- Closes a drone's motor-controller case and holds its circuit board down.
- Datum: the centre of the case's rim, z up. The case is 58 x 56 mm outside with 4 mm corners.
- The board's top face lies at z = -6.4. It has 3.2 mm holes on a 45 mm square, over bosses that take 2.9 x 16 mm tapping screws.
- Two rows of plug sockets, each 6 x 34 mm, stand at x = 15 and -15 and rise to z = 5. Leads are plugged in with the case closed.
- Three motor drivers of 1.5 A each lie along the line x = 0, from y = -17.5 to 17.5, and need air.
- Vibration, dry weather, 30 a year.

One part should close the case and clamp the board, so four posts reach down from the lid. They are 6.5 mm across and 6.4 mm long, and end on the board right over its bosses. A single screw at each corner then holds lid, board and case, with 6 mm of its length in the boss.

Posts, slots and plate together suit nylon powder printing, which needs no mould at 30 a year. The plate is 2 mm thick and follows the case's outline, with a 0.6 mm chamfer on top.

Two openings of 7 x 35 mm leave 0.5 mm all round the sockets. Between them three vents, 2.5 mm wide and 34 mm long, lie over the drivers. Bars of 3.5 mm between the vents keep the middle from becoming flimsy.

The model, in CadQuery:

```python
"""Controller lid. Its posts press the board on the case's bosses."""

import cadquery as cq

M3_CLEAR = 3.2
BOARD_HOLES = 45
CASE_L = 58
CASE_W = 56
CASE_H = 16
CASE_CORNER = 4
LID_T = 2
CASE_BOSS_D = 6.5
CASE_BOSS_H = 8
DRIVER_T = 1.6
HEADER_X = 15
HEADER_L = 34
HEADER_W = 6


def corners(x, y):
    return [(x, y), (-x, y), (-x, -y), (x, -y)]


BOARD_POSTS = corners(BOARD_HOLES / 2, BOARD_HOLES / 2)

lid = (
    cq.Workplane("XY")
    .box(CASE_L, CASE_W, LID_T, centered=(True, True, False))
    .edges("|Z")
    .fillet(CASE_CORNER)
    .faces(">Z")
    .chamfer(0.6)
    .faces(">Z")
    .workplane()
    .rarray(2 * HEADER_X, 1, 2, 1)
    .rect(HEADER_W + 1, HEADER_L + 1)
    .cutThruAll()
    .faces(">Z")
    .workplane()
    .rarray(6, 1, 3, 1)
    .slot2D(HEADER_L, 2.5, 90)  # vents over the motor drivers
    .cutThruAll()
)

posts = (
    cq.Workplane("XY")
    .pushPoints(BOARD_POSTS)
    .circle(CASE_BOSS_D / 2)
    .extrude(-(CASE_H - CASE_BOSS_H - DRIVER_T))
)

result = (
    lid.union(posts)
    .faces(">Z")
    .workplane()
    .pushPoints(BOARD_POSTS)
    .hole(M3_CLEAR)
)
```
